A robot vacuum's side brush is driven through a small gear case with a motor on top. This part closes the case and carries the motor. Datum is the brush's axis at the height of the case's top edge; sizes are in mm.

- Case: wall 1.5 thick, its outline 12.6 round the axis and both gear pins. Screws of 2.9 at (27, 0) and (−2.2, ±16.9).
- Gear pins, 2 in diameter, tips 0.6 up: A at (11.3, 6.5), B at (11.3, −6.5). The case grips A 6.3 deep and B only 2.7.
- The gears end 2.1 down on A and 5.7 down on B.
- Motor, on the brush's axis: boss 8.0 in diameter and 1.4 high, M2 threads at (0, ±8).

A jammed brush loads pin A with about 6 N and pin B with 20 N. Grease inside, dust outside; 120,000 a year.

The cover must keep the motor on the brush's axis and steady the free ends of two pins. One ABS moulding does both.

It is a 1.6 mm plate with the case's outline and three ears for the screws. A rim 1 mm high fits 0.1 mm inside the case wall and centres it. The motor's boss sits in an 8.1 mm hole, with two 2.3 mm holes for its screws.

Two posts of 4.2 mm reach down to 0.2 mm above the gears, so the gears cannot climb. Blind holes in the posts take the pins, 2.5 mm deep on A and 6.1 mm on B, where the case grips least.

B's hole is round, 2.05 mm. A's is a slot of 2.4 × 2.05 mm that points at B. The distance between the pins can then vary a little without forcing either one.

The part in CadQuery (millimetres):

```python
"""Side cover. The brush's axis is z, and the case's top edge lies at z = 42.6."""

from math import cos, radians, tan
import cadquery as cq

SIDES = (1, -1)  # left, right
RIB_DRAFT = 0.6
LARGE, SMALL = 2.9, 2.2  # thread-forming screws
CLEAR = {LARGE: 3.2, SMALL: 2.5}
PINION_TEETH = 12
FINE = 0.5
SIDE_TEETH = 40
MOTOR_HOLES = [(0, 8), (0, -8)]
GEAR_PIN_D = 2
CASE_WALL = 1.5
SIDE_PITCH = FINE * (PINION_TEETH + SIDE_TEETH) / 2
SIDE_PINS = [(SIDE_PITCH * cos(radians(30)), s * SIDE_PITCH / 2) for s in SIDES]
SIDE_SCREWS = [(27, 0), (-2.2, 16.9), (-2.2, -16.9)]
SIDE_CASE_R, SIDE_LID_Z, SIDE_PIN_SLOT = 12.6, (42.6, 44.2), 0.35


def post(d, z, draft):
    """A round post of diameter d at z[0] that narrows by its draft down to z[1]."""
    height = z[0] - z[1]
    return cq.Workplane(obj=cq.Solid.makeCone(d / 2, d / 2 - height * tan(radians(draft)), height, cq.Vector(0, 0, z[0]), cq.Vector(0, 0, -1)))


def side_plan(inset, z):
    """The outline of the case round the motor and both gears, at height z."""
    return cq.Workplane("XY", origin=(0, 0, z)).polyline([(0, 0), *SIDE_PINS[::-1]]).close().offset2D(SIDE_CASE_R - inset)


under, top = SIDE_LID_Z
hole, shoulders, floor = GEAR_PIN_D + 0.05, (40.7, 37.1), 43.3

ears = (
    cq.Workplane("XY", origin=(0, 0, under))
    .pushPoints(SIDE_SCREWS)
    .circle(3.7)
    .circle(CLEAR[LARGE] / 2)
    .extrude(top - under)
)
lip = side_plan(CASE_WALL + 0.1, under - 1).extrude(1).cut(side_plan(CASE_WALL + 1.2, under - 1).extrude(1))
cover = side_plan(0, under).extrude(top - under).union(ears).union(lip)

for (x, y), shoulder in zip(SIDE_PINS, shoulders):
    cover = cover.union(post(4.2, (under + 0.5, shoulder), RIB_DRAFT).translate((x, y, 0)))

# the first gear's pin, which the case holds deepest, ends in a slot that points at the other pin
cover = cover.cut(
    cq.Workplane("XY", origin=(*SIDE_PINS[0], shoulders[0]))
    .slot2D(hole + SIDE_PIN_SLOT, hole, 90)
    .extrude(floor - shoulders[0])
)
cover = cover.cut(
    cq.Workplane("XY", origin=(*SIDE_PINS[1], shoulders[1]))
    .circle(hole / 2)
    .extrude(floor - shoulders[1])
)
cover = cover.cut(cq.Workplane("XY", origin=(0, 0, under)).circle(8.1 / 2).extrude(top - under))
cover = cover.cut(
    cq.Workplane("XY", origin=(0, 0, under))
    .pushPoints(MOTOR_HOLES)
    .circle(2.3 / 2)
    .extrude(top - under)
)

result = cover
```
